In a mains cable plug, this contact carries 10 A from a socket to a screwed wire terminal. It projects 12 mm from the recess floor with a 4 x 2 mm section, standing on edge, and is fitted from behind through a 3 mm wall with a 1.9 x 4.2 mm slot. The M3 terminal screw stands 12.3 mm behind the floor and 1.85 outboard of the blade's middle plane, parallel to the blade's 4 mm side; its wire washer is 6.2 mm wide and lands 2 mm below the blade's centreline. Housing walls stand 1.3 mm inboard and 5.1 outboard of the middle plane; above the centreline, a stop stands 7.7 behind the floor and a keeper lies 3.2 up. It must bear 50 N either way along its length and 0.5 N·m on the screw, in dry rooms, while itself at up to 70 °C; 500,000 a year.

Since the blade must be 2 mm thick, I make the whole contact from 2 mm half-hard C260 brass strip in a progressive die, then nickel plate it. The screw runs parallel to the blade's broad face, so the tail is folded square to meet it, at an inside radius of 1.6 mm. A relief in front of the fold lets it bend without tearing the root.

The root widens to 4.6 mm and bites 0.2 mm into each end of the slot. A shoulder 1.2 mm beyond the blade's edge stops it against the wall when it is pulled forward, and its top meets the keeper.

The terminal is 6.2 mm square, as wide as the washer, and its 2 mm thickness gives four M3 threads. The narrowest section, beside the terminal, is 2.25 x 2 = 4.5 mm², so 10 A makes 2.2 A/mm². Bevels of 0.5 mm at the tip open the socket.

The model, in FreeCAD:

```python
"""Line blade.

The origin is on the blade's centreline at the recess floor: x runs forward, y down and z outboard.
"""

import FreeCAD as App
import Part
from FreeCAD import Vector
from math import radians, tan

BLADE_W, BLADE_T = 4, 2
POLE_REACH = 12
CONTACT_WALL = 3
TERMINAL_SCREW = (3, 5.5, 0.5, 5.5, 2)  # SEMS, with a captive clamp washer
TIP_CUT, TIP_ANGLE = 0.5, 20
ROOT_W = 4.6
ROOT_RAMP = 0.8
BEND_R, CORNER_R, LANE_STEP, RELIEF, RELIEF_DEPTH, SHOULDER = 1.6, 0.5, 0.1, 1.6, 0.6, 1.2
POLE_FOLD, POLE_NECK, POLE_BAY = 0.4, (-CONTACT_WALL - RELIEF, -7.6), (RELIEF, 1)
PAD = 6.2  # a tail's square end, and the width of the washer over it: a core of 1.5 mm2 lies straight beside the screw
POLE_OUT = 1.85
POLE_PAD_X = POLE_NECK[1] - RELIEF - PAD / 2
LANE_IN = BLADE_T / 2 + BEND_R  # from a blade's middle plane to the end of its fold


def polygon_face(points):
    """A flat face through points."""
    return Part.Face(Part.makePolygon([*points, points[0]]))


def rounded(corners):
    """A plate of the blade's thickness through corners (x, y, radius), flat on the XY plane."""
    plate = polygon_face([Vector(x, y, 0) for x, y, _ in corners]).extrude(Vector(0, 0, BLADE_T))
    for x, y, radius in corners:
        if radius:
            middle = Vector(x, y, BLADE_T / 2)
            edge = min(plate.Edges, key=lambda e: e.CenterOfMass.distanceToPoint(middle))
            plate = plate.makeFillet(radius, [edge])
    return plate


def blade_outline(reach, fold, neck):
    """Corners (x, y, radius) of a blade, from the front of its neck round the tip to the rear of its neck."""
    half, root = BLADE_W / 2, ROOT_W / 2
    edge = [(reach, half - TIP_CUT, 0), (reach - TIP_CUT / tan(radians(TIP_ANGLE)), half, CORNER_R), (0, half, CORNER_R), (-ROOT_RAMP, root, CORNER_R)]
    # the tail steps aside: a relief on the fold's side, a shoulder on the other
    front = [(neck[0], fold - RELIEF_DEPTH, CORNER_R), (-CONTACT_WALL, fold - RELIEF_DEPTH, CORNER_R), (-CONTACT_WALL, root, CORNER_R)]
    rear = [(-CONTACT_WALL, -root, 0), (-CONTACT_WALL, -half - SHOULDER, CORNER_R), (neck[1], -half - SHOULDER, CORNER_R)]
    return [(neck[0], fold, 0), *front, *edge[::-1], *((x, -y, r) for x, y, r in edge), *rear, (neck[1], fold, 0)]


def tail_outline(neck, pad, bay):
    """Corners (x, distance from the blade's middle plane, radius) of a folded tail, from the rear of the neck to its front."""
    near, far, end, lane = pad[1] - PAD / 2, pad[1] + PAD / 2, pad[0] - PAD / 2, LANE_IN + LANE_STEP
    return [(neck[1], LANE_IN, 0), (neck[1], lane, 0), (neck[1] - bay[0], lane, bay[1]), (neck[1] - bay[0], near, CORNER_R),
            (end, near, CORNER_R), (end, far, CORNER_R), (neck[0], far, CORNER_R), (neck[0], LANE_IN, 0)]


def blade(reach, fold, neck, pad, bay):
    """An IEC 60320 blade of 4 x 2 whose tail is folded square toward +z and tapped M3, with four threads."""
    half = BLADE_T / 2
    body = rounded(blade_outline(reach, fold, neck)).translated(Vector(0, 0, -half))

    # bevels that open the socket
    bevel = polygon_face([
        Vector(reach, -BLADE_W, half - TIP_CUT),
        Vector(reach, -BLADE_W, half),
        Vector(reach - TIP_CUT / tan(radians(TIP_ANGLE)), -BLADE_W, half),
    ]).extrude(Vector(0, 2 * BLADE_W, 0))
    body = body.cut(bevel).cut(bevel.mirror(Vector(0, 0, 0), Vector(0, 0, 1)))

    # fold
    bend = polygon_face([
        Vector(neck[1], fold, -half),
        Vector(neck[0], fold, -half),
        Vector(neck[0], fold, half),
        Vector(neck[1], fold, half),
    ]).revolve(Vector(0, fold, LANE_IN), Vector(1, 0, 0), 90)

    # terminal
    tail = rounded(tail_outline(neck, pad, bay))
    tail = tail.cut(Part.makeCylinder(TERMINAL_SCREW[0] / 2, BLADE_T, Vector(pad[0], pad[1], 0)))
    tail = tail.rotated(Vector(0, 0, 0), Vector(1, 0, 0), 90).translated(Vector(0, fold + BEND_R + BLADE_T, 0))

    return body.fuse(bend).fuse(tail).removeSplitter()


result = blade(POLE_REACH, POLE_FOLD, POLE_NECK, (POLE_PAD_X, POLE_OUT), POLE_BAY)
Part.show(result)
```
